At the tail of a quadcopter a video antenna must stand upright above the top deck. 20,000 a year.

Datum: midway between the two rear posts, at the deck's underside.
- The posts are hexagonal, 5.5 mm across flats and 34 mm long, 10 mm to each side. Their spacing can be out by 0.3 mm. An O-ring with a 1.5 mm cord lies round each post's foot, to be squeezed by a fifth.
- The deck is 3 mm thick and ends 6 mm behind the posts. It can't be drilled for this.
- The antenna screws on an SMA socket: 1/4-36 thread 12 mm long, with a hexagon flange 8 mm across flats and 2 mm thick. It goes in from below, with a 2 mm nut on top. It must not turn as the antenna is screwed on.
- The antenna weighs 12.5 g. A 20 g shock gives 2.5 N about 95 mm up, near 0.24 N m.
- A flat aerial and its ties lie on the floor plate, from 13 mm behind the posts. Keep the lowest 8 mm there free.

The posts are already there, so two sleeves slide over them and the top deck holds them down. Each is 32.8 mm long, and the O-ring in the remaining 1.2 mm takes up the play. Two round bores would bind on posts that are 0.3 mm out. One bore locates the bracket; the other is 0.4 mm longer across and only keeps it from turning.

Behind the deck an arch rises 13.5 mm above the datum, with the socket's 6.5 mm hole 13 mm behind the posts. Its shelf is 2.5 mm thick, so shelf and nut leave 7.5 mm of thread for the antenna. Under the shelf the arch narrows to 8.2 mm, so that its walls stop the 8 mm hexagon from turning. They run upright, but for half a degree of draft, for the 2 mm below the shelf, beside the whole flange. Walls that leaned all the way up would be 9.8 mm apart at the flange's underside, and the hexagon is 9.2 mm over its corners, so only the top 1.3 mm of the corners would catch and could dig into the nylon.

Two side webs and a cross web, 2 mm thick, carry the 0.24 N m into the sleeves. The side webs slope up to the rear, clear of the aerial. It is glass-filled nylon, drafted so that the mould opens along the sleeves with no slides.

The model, in CadQuery:

```python
"""Tail bracket. From the underside of the top plate, midway between the rear standoffs."""

from math import radians, tan
import cadquery as cq

DRAFT = 1
STANDOFF_L = 34
SLEEVE_GAP = 1.2
SLEEVE_L = STANDOFF_L - SLEEVE_GAP
SLEEVE_BORE, SLEEVE_LEAD_IN = 6.55, 0.3  # 0.2 over the corners of a standoff
TAIL_POST = (10, 97)
TAIL_SLEEVE_D, TOWER_Y, TOWER_L, TOWER_H, TOWER_WALL = 11, 110, 12, 13.5, 2
TOWER_W, TOWER_TOP_W, TOWER_SHELF = 21, 12.5, 2.5
TAIL_SLOT = 0.4  # one bore is so much longer across the body
TAIL_WEB_H = (22, 4)  # at the sleeve and at the rear
SMA_HOLE = 6.5
SMA_AF, SMA_FLANGE_T = 8, 2  # the socket's hexagon flange


def both_sides(*places):
    return [(side * x, y) for x, y in places for side in (1, -1)]


def tail_tower():
    """The outside of the arch that carries the antenna."""
    y = TOWER_Y - TAIL_POST[1]
    arch = (
        cq.Workplane("XY", origin=(0, y, 0))
        .rect(TOWER_W, TOWER_L)
        .workplane(offset=TOWER_H)
        .rect(TOWER_TOP_W, TOWER_L - 1.5)
        .loft()
    )
    flange = (  # the flange behind the arch
        cq.Workplane("XY", origin=(0, y + (TOWER_L - TOWER_WALL) / 2, 0))
        .rect(TOWER_W, TOWER_WALL)
        .extrude(TOWER_H - TOWER_WALL, taper=DRAFT)
    )
    return arch.union(flange)


y, slope = TOWER_Y - TAIL_POST[1], tan(radians(DRAFT / 2))
rear, inner, mouth = y + TOWER_L / 2, TOWER_W / 2 - TOWER_WALL, SLEEVE_BORE + 2 * SLEEVE_L * slope
shelf, grip = TOWER_H - TOWER_SHELF, SMA_AF / 2 + 0.1

# upright beside the flange, to stop it from turning
opening = (
    cq.Workplane("XZ")
    .polyline([(-inner, 0), (inner, 0), (grip + SMA_FLANGE_T * slope, shelf - SMA_FLANGE_T), (grip, shelf),
               (-grip, shelf), (-grip - SMA_FLANGE_T * slope, shelf - SMA_FLANGE_T)])
    .close()
    .extrude(-rear - 1)
)
side_webs = (
    cq.Workplane("XY")
    .pushPoints(both_sides((inner + TOWER_WALL / 2, rear / 2)))
    .rect(TOWER_WALL, rear)
    .extrude(-TAIL_WEB_H[0], taper=DRAFT / 2)
)
below_webs = (
    cq.Workplane("YZ")
    .polyline([(0, -TAIL_WEB_H[0]), (0, -SLEEVE_L), (rear, -SLEEVE_L), (rear, -TAIL_WEB_H[1])])
    .close()
    .extrude(TOWER_W, both=True)
)
cross_web = cq.Workplane("XY").rect(2 * TAIL_POST[0], TOWER_WALL).extrude(-TOWER_L, taper=DRAFT / 2)
bracket = tail_tower().cut(opening).union(side_webs).cut(below_webs).union(cross_web)

for x, _ in both_sides((TAIL_POST[0], 0)):
    sleeve = cq.Solid.makeCone(
        TAIL_SLEEVE_D / 2 - SLEEVE_L * slope, TAIL_SLEEVE_D / 2, SLEEVE_L, pnt=cq.Vector(x, 0, -SLEEVE_L)
    )
    bracket = bracket.union(cq.Workplane(obj=sleeve))

for x, slot in ((TAIL_POST[0], 0), (-TAIL_POST[0], TAIL_SLOT)):  # the round bore locates it, and the long one clocks it
    hollow = cq.Workplane("XY", origin=(x, 0, 0))
    for step, bore in ((0, SLEEVE_BORE), (SLEEVE_LEAD_IN - SLEEVE_L, mouth), (-SLEEVE_LEAD_IN, mouth + 2 * SLEEVE_LEAD_IN)):
        hollow = hollow.workplane(offset=step)
        hollow = hollow.slot2D(slot + bore, bore) if slot else hollow.circle(bore / 2)
    bracket = bracket.cut(hollow.loft(ruled=True))

sma_hole = cq.Workplane("XY", origin=(0, y, TOWER_H)).circle(SMA_HOLE / 2).extrude(-TOWER_SHELF - 0.1)
result = bracket.cut(sma_hole)
```
